Please design the rear floor of a towing AGV. Datum: centre line, front edge, top face.

- It lies on the inward flanges of two side channels, webs 410 mm apart inside, bend radius 5 mm. Tail plate: y 1175.
- Bulkheads 12, 5 and 5 mm thick have front faces at y 0, 235 and 715. Each has two tabs, 60 mm wide and 4 mm long, at x ±90.
- Wheel boxes take everything beyond x ±150 from y 810 to 980.
- The rear axle's pad, welded on top, brings 1070 N. Tools reach it from below within ±18 x ±43 mm of (±120, 895).
- A 60 x 80 tag reader at (-90, 120) needs 40 mm free of steel all round; its cover's M5 screws sit ±70, ±92 from its centre.
- Other screws: M4 (134, 53/187), (60, 111/195); M6 (±105, 265/697), (±100, 748/1154); M8 (0, 263/699).

The battery weighs 40 kg. Weight here gives little grip. 300 a year.

The floor's loads are small and its weight is unwelcome, so I use 5 mm S235, laser cut and left flat. That still gives the M6 screws five turns of thread and the M8 rods four, enough for a 40 kg battery.

The plate is 398 mm wide, which keeps it 1 mm clear of each channel's bend. Slots 0.2 mm larger than the bulkheads' tabs set the walls in place for welding; the front pair runs out through the edge. The 5 mm thickness hides the 4 mm tabs.

The wheel boxes get notches from x 150 outwards, 170 mm long. Two windows of 44 x 100 mm let the tools through under the axle stands. The reader's window is 140 x 160 mm, its own size plus 40 mm all round.

The laser leaves out all threaded holes. They are drilled and tapped after the frame is welded, from a jig, so that weld shrinkage does not move them.

The part in FreeCAD (millimetres):

```python
"""Floor plate.

y is measured from the vehicle's front tip, so the plate's front edge is y = 785. Its underside is z = 0, its top face z = 5.
"""

import FreeCAD as App
import Part
from FreeCAD import Vector

LENGTH = 1965
WIDTH = 420
HALF = WIDTH / 2
SIDE = 5
PLATE = 12
SIDE_R = 5
INNER = HALF - SIDE
TAIL_Y = LENGTH - SIDE
BULKHEAD_Y, BULKHEAD_T = (295, 785, 1020, 1500), (PLATE, PLATE, SIDE, SIDE)  # front faces and thicknesses
FLOOR_HALF = INNER - SIDE_R - 1
TAB_X, TAB_W, TAB_PLAY = 90, 60, 0.2  # bulkhead tabs in the floor
REAR_Y, ARCH_R, WELL_X = 1680, 85, 150  # the wheel's arch, and the inner wall of its box
PAD_WINDOW = (44, 100)
STAND_X = (95, 145)
STAND_MID = sum(STAND_X) / 2
READER_AT = (-90, 905)
READER = (60, 80, 30)
READER_RIM = 40
WINDOW_SCREWS = [(a * 70, b * 92) for a in (-1, 1) for b in (-1, 1)]
BATTERY_Y = 1266
TIE_Y = 218
BATTERY_SCREWS = [(a * 105, b * 216) for a in (-1, 1) for b in (-1, 1)]
TRAY_Y = 1736
TRAY_L = 370
TRAY_SCREWS = [(a * 100, b * (TRAY_L / 2 + 18)) for a in (-1, 1) for b in (-1, 1)]
UNITS = {  # on the tray, the floor or the traction weight: x, y, then width, length and height of the case
    "Motor driver": (-68, 1812, 120, 170, 48), "Converter": (-92, 1635, 70, 110, 36), "Main contactor": (-5, 1605, 54, 54, 66),
    "Minus bar": (20, 1715, 24, 70, 22), "Fuse": (105, 1615, 36, 80, 28), "Isolator": (96, 1738, 66, 76, 56), "Charge contactor": (80, 1862, 54, 54, 66),
    "Precharge unit": (56, 1612, 40, 70, 36), "Fuse block": (22, 1835, 40, 80, 30), "Pin fuse": (-38, 1679, 20, 30, 22),
    "Brake unit": (134, 905, 60, 120, 50), "Pin driver": (60, 938, 60, 70, 36),
    "Radio": (-170, 230, 50, 84, 28), "Voice unit": (-120, 230, 44, 84, 44), "Safety relay": (122, 230, 45, 84, 70), "Field relay": (171, 230, 45, 84, 70)}
EAR = 14
UNIT_SCREWS = {name: [(x, y + s * (length + EAR) / 2) for s in (-1, 1)] for name, (x, y, _, length, _) in UNITS.items()}
FLOOR_UNITS = ("Brake unit", "Pin driver")


def shifted(spots, by):
    return [(a + by[0], b + by[1]) for a, b in spots]


def rounded(w, h, r, *spots):
    """Blocks as thick as the floor, centred on the spots, with round corners if r is not 0."""
    blocks = []
    for x, y in spots:
        block = Part.makeBox(w, h, SIDE, Vector(x - w / 2, y - h / 2, 0))
        if r:
            upright = [e for e in block.Edges if e.BoundBox.ZLength > SIDE / 2]
            block = block.makeFillet(r, upright)
        blocks.append(block)
    return blocks


def holes(spots, d, depth):
    return [Part.makeCylinder(d / 2, depth, Vector(x, y, SIDE - depth)) for x, y in spots]


floor = Part.makeBox(2 * FLOOR_HALF, TAIL_Y - BULKHEAD_Y[1], SIDE, Vector(-FLOOR_HALF, BULKHEAD_Y[1], 0))

cuts = []
for y, t in zip(BULKHEAD_Y[1:], BULKHEAD_T[1:]):
    cuts += rounded(TAB_W + TAB_PLAY, t + TAB_PLAY, 0, *[(s * TAB_X, y + t / 2) for s in (-1, 1)])
wells = [(s * FLOOR_HALF, REAR_Y) for s in (-1, 1)]
cuts += rounded(2 * (FLOOR_HALF - WELL_X), 2 * ARCH_R, 10, *wells)
cuts += rounded(*PAD_WINDOW, 3, *[(s * STAND_MID, REAR_Y) for s in (-1, 1)])
cuts += rounded(READER[0] + 2 * READER_RIM, READER[1] + 2 * READER_RIM, 10, READER_AT)
cuts += holes([spot for name in FLOOR_UNITS for spot in UNIT_SCREWS[name]], 4, SIDE)
cuts += holes(shifted(WINDOW_SCREWS, READER_AT), 5, SIDE)
cuts += holes(shifted(BATTERY_SCREWS, (0, BATTERY_Y)) + shifted(TRAY_SCREWS, (0, TRAY_Y)), 6, SIDE)
cuts += holes([(0, BATTERY_Y + s * TIE_Y) for s in (-1, 1)], 8, SIDE)

result = floor.cut(cuts).removeSplitter()
Part.show(result)
```
